- Closes a hand opening in the flat side wall of a mower's valve bay. It comes off for service.
- In mm, y rearward and z up: the opening runs from y 34 to 250 and z 442 to 546, corners 20.
- The wall has M6 threads at (0, 546), (24, 426), (140, 423), (272, 436) and (272, 546).
- On the wall's outside, brackets stand at y −40 and y 297, and a deck at z 572.
- The end of a lift pin, 25 across, sweeps past 7.5 mm off the wall. Its arc is centred on (340, 225), and its inner edge runs at a radius of 405.
- Keeps out mud and thrown stones; no other load.
- 400 a year, for left and right walls.

The sweeping lift pin sets the thickness. A flat 3 mm sheet leaves 4.5 mm under the pin's end; a folded rim would be struck at the front edge. Mild steel S235 is enough for a cover that carries nothing, and laser cutting makes it in one step.

It spans y −15 to 288 and z 408 to 566, overlapping the opening by 20 mm at the top and 34 or more elsewhere. That leaves 25 mm to the front bracket, 9 to the rear one and 6 to the deck.

The five holes are 6.6 mm for M6. A flanged screw head would stand in the pin's way, but the one at (24, 426) lies 375 mm from the arc's centre, so its flange stays over 20 mm inside the arc. With no bends, the same piece fits both walls.

CAD program (FreeCAD, mm):

```python
"""Bay cover."""

import FreeCAD as App
import Part
from FreeCAD import Vector

CLEAR = {3: 3.4, 6: 6.6, 8: 9, 10: 11, 12: 13.5, 16: 17.5, 20: 21}
BAY_COVER = (-15, 288, 408, 566)
BAY_COVER_T = 3
BAY_COVER_BOLTS = [(0, 546), (24, 426), (140, 423), (272, 436), (272, 546)]  # the second stands inside the arc of the lift pin


def holes(diameter, points):
    return [Part.makeCylinder(diameter / 2, BAY_COVER_T + 2, Vector(-BAY_COVER_T / 2 - 1, y, z), Vector(1, 0, 0))
            for y, z in points]


def rectangle(u0, u1, v0, v1, radius):
    """A plate across x, with its four corners rounded."""
    plate = Part.makeBox(BAY_COVER_T, u1 - u0, v1 - v0, Vector(-BAY_COVER_T / 2, u0, v0))
    corners = [e for e in plate.Edges if e.BoundBox.XLength > BAY_COVER_T / 2]
    return plate.makeFillet(radius, corners)


cover = rectangle(*BAY_COVER, 10).cut(holes(CLEAR[6], BAY_COVER_BOLTS))

result = cover
Part.show(result)
```
